- Job: carry the hydraulic pump set and oil tank in a truck's motor bay.
- Datum: the corner where the front bulkhead meets the side partition; u runs aft, v runs left. The outer shell is at v = 480. All three walls are steel and can be welded to.
- Pump set, 53 kg, centred at u 128, v 123: four rubber mounts with M8 studs on a 240 mm circle, at 45° to the walls. The pump, 130 mm across, hangs through.
- Tank, about 40 kg full, centred at u 163, v 363: four M8 screws, 300 mm apart along u and 150 along v.
- Pipe studs under the tank: 44 mm across at u 163, v 363 and at u 78, v 418; 26 mm at u 53, v 348.
- Return filter hung below at u 253, v 398: four M6 screws, 70 mm square.
- Cables and two 20 mm oil hoses drop along the bulkhead from v = 0 to 248 and need 24 mm.
- Floor shocks of 3 g; oil mist. 60 a year.

Everything here bolts to one level, so a single flat plate does the job: S355, 10 mm thick, laser-cut, then drilled and tapped. It measures 333 x 480 mm and is welded to the bulkhead, partition and shell; the aft edge stays free.

A 150 mm hole passes the 130 mm pump with 10 mm all round, so the pump can move on its rubber mounts. The mounts' studs go through 9 mm holes to nuts below. The tank and filter screws go into tapped holes, so they need no nuts. The pipe studs get 50 and 36 mm holes. A 24 mm slot along the bulkhead lets the cables and hoses down. A 20 mm hose has only 2 mm on each side, so on edges left sharp from the laser, shocks could chafe it through. The slot's edges are therefore rounded to 2 mm, top and bottom, before the shelf is welded in. Its inner corner has a 5 mm radius, which a rounding cutter can follow, and the slot runs on to v = 253, so that the lines have the full 24 mm up to v = 248. The cables and hoses are clipped to the bulkhead above and below the shelf; the bulkhead's designer is asked for M6 weld studs for the clips, 20 mm above and 20 mm below it.

The weakest section runs through the pump hole and the slot: 333 - 150 - 24 = 159 mm. Taken as a beam across the bay with all 93 kg at its middle, it sees 41 MPa at rest and about 124 MPa at 3 g. The bulkhead weld, left out of that sum, lowers both.

The part in CadQuery (millimetres):

```python
"""Pump shelf, drawn from the truck's origin: x runs forward and y left, so u = 413 - x and v = y - 42. The underside is at z = 0."""

import cadquery as cq

CLEAR = {3: 3.4, 4: 4.5, 5: 5.5, 6: 6.6, 8: 9, 10: 11, 12: 13.5, 16: 17.5, 20: 22}
SKIRT_Y = (522, 530)
BULKHEAD_X = (413, 425)
PARTITION_Y = (30, 42)
SHELF_Z = (1020, 1030)
PUMP_AT = (285, 165)
PUMP_PCD = 240
TANK_AT = (250, 405)
RETURN_AT = (335, 460)
DRAIN_AT = (360, 390)
TANK_SCREWS = (300, 150)
FILTER_AT = (160, 440)
FILTER_SCREWS = (70, 70)


def span(pair):
    return pair[1] - pair[0]


# cable and hose slot
slot = (
    cq.Workplane("XY")
    .box(span(BULKHEAD_X) + 24, 295, span(SHELF_Z), centered=False)
    .edges("|Z")
    .fillet(5)
    .translate((BULKHEAD_X[0] - 24, 0, 0))
)

result = (
    cq.Workplane("XY", origin=(80, PARTITION_Y[1], 0))
    .box(BULKHEAD_X[0] - 80, SKIRT_Y[0] - PARTITION_Y[1], span(SHELF_Z), centered=False)
    .cut(slot)
    .edges("|Y and (not <X) and (not >X)")
    .fillet(2)  # the slot's edges, top and bottom, and on round its corner
)

result = (
    result.faces(">Z")
    .workplane(origin=(0, 0, 0))
    .pushPoints([PUMP_AT])
    .hole(150)
    .pushPoints([TANK_AT, RETURN_AT])
    .hole(50)
    .pushPoints([DRAIN_AT])
    .hole(36)
)
result = (
    result.faces(">Z")
    .workplane(origin=(*PUMP_AT, 0))
    .polarArray(PUMP_PCD / 2, 45, 360, 4)
    .hole(CLEAR[8])
)
result = (
    result.faces(">Z")
    .workplane(origin=(*FILTER_AT, 0))
    .rarray(*FILTER_SCREWS, 2, 2)
    .hole(6)
)
result = (
    result.faces(">Z")
    .workplane(origin=(*TANK_AT, 0))
    .rarray(*TANK_SCREWS, 2, 2)
    .hole(8)
)
```
